- An octocopter's arms plug into its body. This ring holds an arm home; a long spigot inside carries the bending.
- Datum: the mating face of body and arm, outward positive.
- Body side: male thread M82 x 1.5, from 0 back to -9 mm.
- Arm side: a flange 79 mm across, from 0 to +2.5 mm, which the ring must press home. An O-ring, 79 x 2 mm, sits round that flange and should brake the ring against unwinding.
- Outside the flange the arm is 74 mm across; the ring turns and slides on it.
- Tightened and freed by hand, often with gloves, in about five turns.
- Rain, dust, vibration from the rotors.
- Eight per aircraft, 240 a year.

Five turns of 1.5 mm pitch need 7.5 mm of thread, so the ring starts at -8 mm and its thread ends at -0.5 mm. Beyond it the bore opens to 82.6 mm. Round a 79 mm flange that leaves a gap of 1.8 mm, which squeezes the 2 mm O-ring by 10%: enough drag to stop the ring creeping loose, and still easy to turn.

At +2.5 mm a lip closes in to 75 mm. It bears on the outer 2 mm of the flange and runs 0.5 mm clear of the arm. The lip is 2.5 mm thick, which brings the length to 13 mm.

The outside is 87 mm, so 2.2 mm of wall is left over the O-ring. Its edges are rounded 2 and 3 mm for the hand. Between them only 8 mm is straight, from -6 to +2 mm, and if that were smooth, a wet glove could slip on it before the ring is tight. So it has a straight knurl of 1.6 mm pitch: 171 grooves of 90 degrees, cut 0.7 mm deep, which run out on the roundings and leave 1.5 mm of wall over the O-ring. The crests stay 0.2 mm wide; at 0.8 mm deep they would be sharp, and wear gloves and anodising.

Everything is concentric, so the ring is turned, knurled and threaded from 6061-T6 tube, then anodised gold against the weather. The knurl is cut while the wall is still thick, before the ring is bored and its edges are rounded.

The model, in CadQuery:

```python
"""Collar."""

import cadquery as cq

THREAD_D = 82
THREAD_PITCH = 1.5
COLLAR_TURNS = 5
FLANGE_T = 2.5
COLLAR_D, COLLAR_FROM, COLLAR_TO, COLLAR_EDGE_RS, COLLAR_BORE = 87, -8, 5, (2, 3), 75
COLLAR_RELIEF_D = 82.6  # squeezes the greased brake ring 10 %
KNURL_GROOVES, KNURL_DEPTH = 171, 0.7  # straight knurl of 1.6 pitch, a grip for wet gloves


def turned(outside, inside):
    """A round piece, from its outer and inner contour, both running up z."""
    return cq.Workplane("XZ").polyline(outside + inside[::-1]).close().revolve(360, (0, 0, 0), (0, 1, 0))


COLLAR_RELIEF = COLLAR_FROM + COLLAR_TURNS * THREAD_PITCH
COLLAR_OUT = [(COLLAR_D / 2, z) for z in (COLLAR_FROM, COLLAR_TO)]
COLLAR_IN = [(THREAD_D / 2, COLLAR_FROM), (THREAD_D / 2, COLLAR_RELIEF), (COLLAR_RELIEF_D / 2, COLLAR_RELIEF), (COLLAR_RELIEF_D / 2, FLANGE_T), (COLLAR_BORE / 2, FLANGE_T), (COLLAR_BORE / 2, COLLAR_TO)]

collar = turned(COLLAR_OUT, COLLAR_IN)
for face, r in zip(("<Z", ">Z"), COLLAR_EDGE_RS):
    collar = collar.faces(face).edges(cq.selectors.RadiusNthSelector(-1)).fillet(r)

grooves = (
    cq.Workplane("XY", origin=(0, 0, COLLAR_FROM))
    .polarArray(COLLAR_D / 2, 180 / KNURL_GROOVES, 360, KNURL_GROOVES)
    .polygon(4, 2 * KNURL_DEPTH)  # a square on its corner cuts a groove of 90 degrees
    .extrude(COLLAR_TO - COLLAR_FROM)
)
collar = collar.cut(grooves)  # the grooves run out on the roundings

result = collar
```
